We need a removable cover for the battery opening in the connector plate at the back of a robot's base. It also carries the battery board, so that both come out together.

Take the centre of the opening as datum, x across and y up. The opening is 64 x 88 mm. Around it the plate has M4 holes, tapped right through into the base, at x ±38.5, y ±34. A 2 mm rubber gasket, squeezed to 1.6, lies between plate and cover. The board is 60 x 84 mm and hangs 12 mm behind the cover on four M3 tapped spacers at x ±25, y ±37. It holds two AA cells.

Sockets and screw heads nearby leave x ±48 and y ±60 free. The workshop is full of foam dust, and the base is to be IP54. Quantity: 1,000 a year.

The cover has to press a gasket evenly and carry a light board, so a flat plate is enough. I laser-cut it from 4 mm S235 and zinc-plate it. Four millimetres keeps it flat between screws that stand 68 and 77 mm apart.

At 90 x 108 mm it overlaps the opening by 13 mm at the sides and 10 mm at the ends. That puts the M4 holes, 4.5 mm wide, in the middle of the gasket's side strips. The corners have an 8 mm radius.

Four 3.4 mm holes take the spacer screws from outside. They open inside the gasket line, so dust could pass under the heads, through the holes and out between cover and spacers. Thread locker holds those screws but doesn't close that way, so a ring of liquid gasket goes under each head. The M4 screws go in with medium thread locker, which seals their threads where the holes open into the base. The board clears the opening by 2 mm all round, so it passes through with the cover.

CAD program (CadQuery, mm):

```python
"""Battery cover."""

import cadquery as cq

CLEARANCE = {3: 3.4, 4: 4.5, 5: 5.5, 6: 6.6, 8: 9, 10: 11, 12: 13.5, 16: 17.5, 20: 22}  # ISO 273, medium

PANEL = (370, 122, 4)
HATCH = (90, 108, PANEL[2])

result = (
    cq.Workplane("XY")
    .box(*HATCH, centered=(True, True, False))
    .edges("|Z")
    .fillet(8)
    .faces(">Z")
    .workplane()
    .rarray(2 * 38.5, 2 * 34, 2, 2)
    .hole(CLEARANCE[4])
    .faces(">Z")
    .workplane(origin=(0, 0, HATCH[2]))
    .rarray(2 * 25, 2 * 37, 2, 2)
    .hole(CLEARANCE[3])
)
```
